Roller chains inside a robot's hull are tensioned by plastic shoes that push their lower strands up. This bracket holds one shoe on the hull's side wall and can be reset from outside.

Datum: the wall's inner face and the axis of the one M8 bolt, which comes through an upright slot and lets the bracket move 42 mm.
- The shoe stands on the bracket, its underside 36.5 mm below the bolt. It is 56 mm long and 20 mm wide, with two M5 threads in its underside, 24 mm apart along the chain.
- The chain runs 17 mm from the wall in two places and 39 mm in the other two. One bracket should suit both.
- The chain presses down with up to 600 N.
- At the lowest setting the hull's floor is 45.5 mm below the bolt.
- Four per robot, 100 a year.

A shelf off a wall is an angle, so I saw 44 mm lengths of bright 50 × 50 × 6 steel angle and only drill and tap them. The shelf hangs at the bottom and the M8 thread sits 42.5 mm above its underside. The chain's 600 N at 39 mm then pulls the bolt with only about 550 N. The thread is in the bracket itself, because nobody can hold a nut inside the closed hull.

Two pairs of holes, 17 and 39 mm from the wall, let one part serve either chain. They are countersunk from below, since only 3 mm remains over the floor at the lowest setting.

With the far shoe loaded, the root of the shelf sees 600 N × 33 mm over 264 mm³, or 75 MPa, and the section through the unused holes about 80. Zinc plating keeps rust off.

CAD program (CadQuery, mm):

```python
"""Shoe bracket.

x runs inward from the wall's inner face, y up from the shelf's underside, and z along the chain; the bolt's axis lies at y = 42.5, z = 0.
HULL_X and the two CHAIN_X are measured from the robot's middle plane instead.
"""

import cadquery as cq

CLEAR = {3: 3.4, 4: 4.5, 5: 5.5, 6: 6.6, 8: 9, 10: 11}  # ISO 273 medium
REAR_CHAIN_X = 153
FRONT_CHAIN_X = 131
SHOE_SCREWS = (-12, 12)
SHOE_ANGLE, SHOE_ANGLE_T, SHOE_ANGLE_L, SHOE_BOLT_H, SHOE_SINK = 50, 6, 44, 42.5, 11.3
HULL_X, PLATE = 175, 5
INNER_X = HULL_X - PLATE

SHOE_HOLES = [(INNER_X - x, z) for x in (REAR_CHAIN_X, FRONT_CHAIN_X) for z in SHOE_SCREWS]

bracket = (
    cq.Workplane("XY")
    .polyline([
        (0, 0),
        (SHOE_ANGLE, 0),
        (SHOE_ANGLE, SHOE_ANGLE_T),
        (SHOE_ANGLE_T, SHOE_ANGLE_T),
        (SHOE_ANGLE_T, SHOE_ANGLE),
        (0, SHOE_ANGLE),
    ])
    .close()
    .extrude(SHOE_ANGLE_L / 2, both=True)
    .copyWorkplane(cq.Workplane("YZ", origin=(SHOE_ANGLE_T, 0, 0)))
    .pushPoints([(SHOE_BOLT_H, 0)])
    .hole(8)
    .copyWorkplane(cq.Workplane("XZ"))
    .pushPoints(SHOE_HOLES)
    .cskHole(CLEAR[5], SHOE_SINK, 90)
)

result = bracket
```
